- Holds a servo motor, shaft down, above a robot's turning column.
- Datum: centre of the column's seat, Z up. The seat is a flat pad 182 mm square with a 114.3 mm recess 7 deep and four M12 threads on a 200 circle, at 45° to its sides.
- At Z 90: the motor's flange, 180 square and 18 thick, with a 114.3 mm boss 5 high and four 13.5 mm holes on the same 200 circle.
- The motor goes in with its gear fitted. The gear is 92 mm across and runs below the seat, so it must pass through.
- Loads: motor 19.5 kg; 45 N m peak, which is 1.0 kN at the teeth, about 140 mm below the motor's flange.
- Grease inside, splash outside.
- 400 a year.

This is a 90 mm spacer that must centre the motor over its gear mesh. I cast it in A356. The bore tapers from 98 to 106 mm and the outside from the other end, so the pattern draws from the sand without a core, and the 92 mm gear still has 3 mm all round at the tightest point.

Both ends are turned: a 5 mm spigot below, 0.08 under the recess, and a 6 mm deep pilot above for the motor's 5 mm boss. Four 13.5 mm holes run right through, so one set of long M12 screws clamps motor and base to the column and the aluminium needs no threads. The spigot and the pilot only centre; liquid sealant on both clamped faces keeps the grease in and the splash out.

Metal stands where the screws are. Between the four lobes the outline draws in to a 65 mm radius at the foot, which leaves about 5 mm round the upper pilot.

The model, in build123d:

```python
"""Motor base."""

import math
from collections import namedtuple
from functools import cache
from build123d import *

DRAFT = 1.5
LEAD_IN = 0.5
SPIGOT_SLIP = 0.08  # off a turned spigot between two castings (H7/f7)
PT_1_8, PT_1_4, PT_3_8 = 9.7, 13.2, 16.7  # JIS B 0203 pipe threads
PITCH = {3: 0.5, 4: 0.7, 5: 0.8, 6: 1, 8: 1.25, 10: 1.5, 12: 1.75, 16: 2, PT_1_8: 0.9, PT_1_4: 1.35, PT_3_8: 1.35}
CLEAR = {3: 3.4, 4: 4.5, 5: 5.5, 6: 6.6, 8: 9, 10: 11, 12: 13.5, 16: 17.5, 20: 22}
Key = namedtuple("Key", "w h length sunk rise")  # DIN 6885: depth in the shaft, depth in the hub
KEY_35 = Key(10, 8, 45, 5, 3.3)
Plug = namedtuple("Plug", "name d rise reach")  # angled circular plugs
BIG_PLUG = Plug("Large power plug", 28, 52, 58)
Frame = namedtuple("Frame", "square plate pilot circle bolt shaft shoulder tip key end_screw cap plug")
FRAME_180 = Frame(180, 18, 114.3, 200, 12, 35, 6, 79, KEY_35, 8, 112, BIG_PLUG)
DRUM_TOP = 335
S_MOTOR_Z = 425
SIDES = {"+X": Vector(1, 0, 0), "-X": Vector(-1, 0, 0), "+Y": Vector(0, 1, 0), "-Y": Vector(0, -1, 0), "+Z": Vector(0, 0, 1), "-Z": Vector(0, 0, -1)}
CUT = Mode.SUBTRACT


def polar(r, angle, centre=(0, 0)):
    return centre[0] + r * math.cos(math.radians(angle)), centre[1] + r * math.sin(math.radians(angle))


def circle_of(d, count, first=0, centre=(0, 0)):
    return [polar(d / 2, first + 360 * k / count, centre) for k in range(count)]


def point(axis, level, uv):
    """A sketch across X is drawn in (y, z), across Y in (x, z), across Z in (x, y)."""
    u, v = uv
    return Vector({"X": (level, u, v), "Y": (u, level, v), "Z": (u, v, level)}[axis])


def upward(edges):
    face = Face(Wire(edges))
    return face if face.normal_at().Z > 0 else -face


def outline(corners):
    """A sketch through corners (u, v) or (u, v, radius)."""
    runs = []
    for before, here, after in zip(corners[-1:] + corners[:-1], corners, corners[1:] + corners[:1]):
        p = Vector(here[:2])
        if len(here) == 2:
            runs.append([p])
            continue
        a, b = (Vector(before[:2]) - p).normalized(), (Vector(after[:2]) - p).normalized()
        half = math.acos(a.dot(b)) / 2
        reach = here[2] / math.tan(half)
        runs.append([p + a * reach, p + (a + b).normalized() * (here[2] / math.sin(half) - here[2]), p + b * reach])
    return joined(runs)


def joined(runs):
    """A sketch of corners (one point) and arcs (three points), with straight lines between them."""
    edges = []
    for run, following in zip(runs, runs[1:] + runs[:1]):
        if len(run) == 3:
            edges.append(Edge.make_three_point_arc(*run))
        if (Vector(run[-1]) - Vector(following[0])).length > 1e-6:
            edges.append(Edge.make_line(run[-1], following[0]))
    return upward(edges)


def wrapped(circles):
    """A sketch wrapped anticlockwise round circles (u, v, radius); a negative radius is a hollow."""
    normals = [math.degrees(math.atan2(b[1] - a[1], b[0] - a[0]) - math.acos((a[2] - b[2]) / math.dist(a[:2], b[:2]))) for a, b in zip(circles, circles[1:] + circles[:1])]
    runs = []
    for (u, v, r), start, end in zip(circles, normals[-1:] + normals[:-1], normals):
        sweep = (end - start) % 360 if r > 0 else -((start - end) % 360)
        runs.append([polar(r, start + sweep * f, (u, v)) for f in (0, 0.5, 1)])
    return joined(runs)


def disc(d, centre=(0, 0)):
    return Pos(*centre) * Face(Wire.make_circle(d / 2))


def pad(axis, start, end, sketch, draft=0, mode=Mode.ADD):
    """Extrudes one sketch, or several, along an axis from start to end."""
    way = SIDES["+" + axis] * math.copysign(1, end - start)
    plane = Pos(point(axis, start, (0, 0))) * {"X": Plane.YZ, "Y": Plane.XZ, "Z": Plane.XY}[axis].location
    faces = [plane * face for face in (sketch if isinstance(sketch, list) else [sketch])]
    extrude([face if face.normal_at().dot(way) > 0 else -face for face in faces], abs(end - start), dir=way, taper=draft, mode=mode)


def spin(profile, axis="Z", centres=((0, 0),), mode=Mode.ADD):
    """Revolves a profile of (radius, level) corners, or a sketch of one, about an axis through each centre."""
    along, across = SIDES["+" + axis], SIDES["+Y" if axis == "X" else "+X"]
    sketch = profile if isinstance(profile, Face) else outline(profile)
    for centre in centres:
        origin = point(axis, 0, centre)
        revolve(Plane(origin, across, across.cross(along)).location * sketch, Axis(origin, along), mode=mode)


Holes = namedtuple("Holes", "kind up mouths d depth")


def holes(kind, side, level, centres, d, depth):
    return Holes(kind, SIDES[side], [point(side[1], level, c) for c in centres], d, depth)


def tap_drill(h):
    return h.d - PITCH[h.d], h.depth + 3 * PITCH[h.d]


def machine(table):
    """Cuts a table of holes from the piece being built."""
    for h in table.values():
        r, over = h.d / 2, 0 if h.kind == "groove" else 0.5
        wall = [(r + LEAD_IN, over), (r + LEAD_IN, 0), (r, -LEAD_IN)] if h.kind == "seat" else [(r, over)]
        floor = [(r, 0), (0, -r)] if h.kind == "countersink" else [(r, -h.depth), (0, -h.depth)]
        if h.kind == "tap":
            core, deep = tap_drill(h)
            floor = [(r, -h.depth), (core / 2, -h.depth), (core / 2, -deep), (0, -deep)]
        tool = Solid.revolve(Plane.XZ.location * outline([(0, over)] + wall + floor), 360, Axis.Z)
        add([Plane(mouth, z_dir=h.up).location * tool for mouth in h.mouths], mode=CUT)


def edges_at(part, axis, level):
    """The edges that lie wholly in one plane across an axis."""
    k = "XYZ".index(axis)
    return [e for e in part.edges() if all(abs(tuple(e @ f)[k] - level) < 1e-3 for f in (0, 0.4, 1))]


def motor_bolts(frame, centre=(0, 0)):
    return circle_of(frame.circle, 4, 45, centre)


MOTOR_BASE_H, MOTOR_BASE_SPIGOT = S_MOTOR_Z - DRUM_TOP, 5
MOTOR_BASE_HOLES = {
    "motor pilot": holes("seat", "+Z", MOTOR_BASE_H, [(0, 0)], FRAME_180.pilot, 6),
    "motor screws": holes("drill", "+Z", MOTOR_BASE_H, motor_bolts(FRAME_180), CLEAR[12], MOTOR_BASE_H + 1),
}


@cache
def motor_base_skin():
    """The base before its upper pilot and screw holes are cut."""
    with BuildPart() as skin:
        lobes = [c for a in (45, 135, 225, 315) for c in ((*polar(FRAME_180.circle / 2, a), 17), (*polar(104, a + 45), -39))]
        pad("Z", 0, MOTOR_BASE_H, wrapped(lobes), DRAFT)
        pad("Z", 0, -MOTOR_BASE_SPIGOT, disc(FRAME_180.pilot - SPIGOT_SLIP))
        spin([(0, -MOTOR_BASE_SPIGOT), (49, -MOTOR_BASE_SPIGOT), (49, 0), (53, MOTOR_BASE_H), (0, MOTOR_BASE_H)], mode=CUT)
    return skin.part


with BuildPart() as base:
    add(motor_base_skin())
    chamfer(max(edges_at(base, "Z", -MOTOR_BASE_SPIGOT), key=lambda e: e.length), LEAD_IN)
    machine(MOTOR_BASE_HOLES)

result = base.part
```
